In the cooling bay of a benchtop centrifuge, hot R134a gas must pass from the compressor to the condenser at up to 20 bar. Please design the pipe between them.

Take the mouth of the condenser's socket as datum. The compressor's socket is 67 mm behind it, at the same height. Both face straight up, have a 6.2 mm bore and are 10 mm deep. They are torch brazed in place, with the deck still off.

An insulated cold pipe will later cross above the condenser's socket, with its underside 54 mm up. The hot pipe must not touch that insulation.

The compressor stands on rubber feet and shakes a little, while the condenser is screwed down firmly. The pipe should not tie them together rigidly.

Quantity: 2,500 a year, one per machine.

Both sockets face up, so the pipe is an upside-down U that drops into them from above. It is one copper tube, 6 mm outside with a 0.8 mm wall, bent twice. Copper takes tight bends and torch brazing. At 20 bar the hoop stress is 2 × 4.4 / (2 × 0.8) = 5.5 MPa, which is low even for annealed copper.

Each leg goes 10 mm into its socket, with 0.1 mm all round for the braze to flow.

The top of the U is 43 mm above the sockets' mouths. That leaves 11 mm under the cold pipe's insulation. It also gives 26 mm of straight tube above each mouth, so the bends stay clear of the joints and a torch can get round them.

The legs can flex as the compressor moves on its rubber feet. A short, stiff link would put that movement into the brazed joints.

Both bends have a 14 mm radius.

CAD program (FreeCAD, mm):

```python
"""Hot gas line.

The datum, the mouth of the condenser's socket, is at (400, -22, 205). +Y points to the back, +Z up.
"""

import FreeCAD as App
import Part
from FreeCAD import Vector

LINE_D, LINE_WALL, LINE_BEND, SOCKET_Z, SOCKET_DEPTH = 6, 0.8, 14, 205, 10
DISCHARGE = (400, 45)
HOT_IN = (400, -22)
SEATED = SOCKET_Z - SOCKET_DEPTH
HOT_LINE = [Vector(*DISCHARGE, SEATED), Vector(*DISCHARGE, 245), Vector(*HOT_IN, 245), Vector(*HOT_IN, SEATED)]


def bent(points, radius):
    """Wire through the points, with its right-angled corners rounded."""
    edges = []
    start = points[0]
    for before, corner, after in zip(points, points[1:], points[2:]):
        u = (before - corner).normalize()
        v = (after - corner).normalize()
        arc_start = corner + u * radius
        arc_end = corner + v * radius
        centre = corner + (u + v) * radius
        middle = centre - (u + v).normalize() * radius
        edges.append(Part.LineSegment(start, arc_start).toShape())
        edges.append(Part.Arc(arc_start, middle, arc_end).toShape())
        start = arc_end
    edges.append(Part.LineSegment(start, points[-1]).toShape())
    return Part.Wire(edges)


def swept(radius, path):
    """Solid round bar along a path that starts upwards at the discharge."""
    profile = Part.Wire(Part.makeCircle(radius, HOT_LINE[0], Vector(0, 0, 1)))
    return path.makePipeShell([profile], True, False)


path = bent(HOT_LINE, LINE_BEND)
d = LINE_D
wall = LINE_WALL

result = swept(d / 2, path).cut(swept(d / 2 - wall, path))
Part.show(result)
```
